When a robot's base axis overruns, its turret pushes a steel dog against a soft crush cup, and this piece guides the dog, keeps it down and backs a cup at each end. From the base axis and the flat iron deck (z = 0), the dog's head, 16 mm wide in x and 22 long in y, stands at x = 186 up to z = 34 and slides 34 mm each way on a 22 mm wide foot sunk flush in the deck; the cups, 16 across with an 8 x 8 mm spigot, lie along y at z = 12, with their backs at y = ±91, and need 23 mm of width to fold. The turret's skirt turns at radius 170, its lug passes above z = 23, a wall stands at x = 205.8 and the deck ends at y = ±108; blows peak at 50 kN, and 1,000 are made a year.

This is a frame that takes a 50 kN blow at either end, so I mill it in one piece from C45 flat bar and blacken it.

It is 20 mm thick, which leaves 3 mm under the lug. The inner edge has a radius of 172 mm and clears the skirt by 2 mm. The slot is 16.8 mm wide: the head slides in it, and the 22 mm foot cannot rise through it. At both ends it widens to 23 mm so that the cups can fold.

Behind each cup stands a 15 mm wall, sheared at 50,000 / (2 × 15 × 20) = 83 MPa. The spigot's hole runs right through it, so a spent cup can be driven out from outside.

Four M8 screws, their heads sunk 8 mm, hold the bracket down. Two 10.1 mm holes fit over 10 mm hardened pins, which take the blow at 50,000 / (2 × 78.5) = 320 MPa. The 0.1 mm of play lets the bracket drop over both.

The part in FreeCAD (millimetres):

```python
"""Stop bracket. X and Y start at the base axis; the deck that it stands on lies at z = 154 here, not at 0."""

import math
import FreeCAD as App
import Part
from FreeCAD import Vector

X, Y, Z = Vector(1, 0, 0), Vector(0, 1, 0), Vector(0, 0, 1)


def mirrored(*spots):
    return [(x, side * y) for x, y in spots for side in (1, -1)]


CLEARANCE = {3: 3.4, 4: 4.5, 5: 5.5, 6: 6.6, 8: 9, 10: 11, 12: 13.5, 16: 18}  # ISO 273
COUNTERBORE = {4: 8, 5: 9.5, 6: 11, 8: 14, 10: 17.5, 16: 32}
DOWEL_LENGTH = {4: 10, 6: 16, 8: 20, 10: 30}
SNUG = 0.02
GASKET = 1
J1_CUP_D, J1_CUP_LENGTH = 16, 46  # 36 kN over 27 mm, 970 J; lug, dog and bracket bear its peak of 50 kN
CUP_SPIGOT = (8, 8)
BASE_H = 154
BASE_BACK = 203
STOP_R, STOP_HALF, STOP_H, STOP_EAR = 172, 106, 20, 143  # the bracket over the sliding stop dog: inner radius, half length, height, x of its ears
STOP_BOLTS, STOP_BOLT_M, STOP_BOLT_GRIP = mirrored((165, 75), (152, 97)), 8, 12
STOP_DOWELS, STOP_DOWEL_D, STOP_DOWEL_HOLE = mirrored((166, 91)), 10, 10.1  # shear pins, with play in the bracket
DOG_X = 186
DOG_HEAD = (16, 22, 1)
DOG_TRAVEL = 34
DOG_PLAY = 0.2
J1_CUP_ROOM = 23
J1_ANVIL_Y = DOG_TRAVEL + DOG_HEAD[1] / 2 + J1_CUP_LENGTH


def upright(shape):
    return [e for e in shape.Edges if e.BoundBox.ZLength > STOP_H / 2]


def stop_body():
    back = BASE_BACK + 1
    ear_y = math.sqrt(STOP_R**2 - STOP_EAR**2)  # where the inner radius meets the ears
    sides = Part.makePolygon([
        Vector(STOP_EAR, ear_y, BASE_H),
        Vector(STOP_EAR, STOP_HALF, BASE_H),
        Vector(back, STOP_HALF, BASE_H),
        Vector(back, -STOP_HALF, BASE_H),
        Vector(STOP_EAR, -STOP_HALF, BASE_H),
        Vector(STOP_EAR, -ear_y, BASE_H),
    ])
    inner = Part.Arc(
        Vector(STOP_EAR, -ear_y, BASE_H),
        Vector(STOP_R, 0, BASE_H),
        Vector(STOP_EAR, ear_y, BASE_H),
    ).toShape()
    body = Part.Face(Part.Wire(sides.Edges + [inner])).extrude(Z * STOP_H)
    return body.makeFillet(5, upright(body))


def dog_slots():
    """The slot that the dog's head runs in, and a pocket for a cup at each end."""
    width, half = DOG_HEAD[0] + 4 * DOG_PLAY, J1_ANVIL_Y - 1
    slots = [Part.makeBox(width, 2 * half, STOP_H, Vector(DOG_X - width / 2, -half, BASE_H))]
    length = J1_CUP_LENGTH + 4
    for side in (1, -1):
        middle = side * (J1_ANVIL_Y - length / 2)
        corner = Vector(DOG_X - J1_CUP_ROOM / 2, middle - length / 2, BASE_H)
        pocket = Part.makeBox(J1_CUP_ROOM, length, STOP_H, corner)
        slots.append(pocket.makeFillet(3.5, upright(pocket)))
    return slots


bracket = stop_body()
for slot in dog_slots():
    bracket = bracket.cut(slot)

holes = []
for side in (1, -1):
    start = Vector(DOG_X, side * STOP_HALF, BASE_H + STOP_H - J1_CUP_D / 2)
    holes.append(Part.makeCylinder((CUP_SPIGOT[0] - SNUG) / 2, STOP_HALF - J1_ANVIL_Y, start, Y * -side))
for x, y in STOP_BOLTS:
    holes.append(Part.makeCylinder(CLEARANCE[STOP_BOLT_M] / 2, GASKET + STOP_BOLT_GRIP, Vector(x, y, BASE_H - GASKET)))
    holes.append(Part.makeCylinder(COUNTERBORE[STOP_BOLT_M] / 2, STOP_H, Vector(x, y, BASE_H + STOP_BOLT_GRIP)))
for x, y in STOP_DOWELS:
    holes.append(Part.makeCylinder(STOP_DOWEL_HOLE / 2, DOWEL_LENGTH[STOP_DOWEL_D] / 2 + 1, Vector(x, y, BASE_H)))
for hole in holes:
    bracket = bracket.cut(hole)

result = bracket.removeSplitter()
Part.show(result)
```
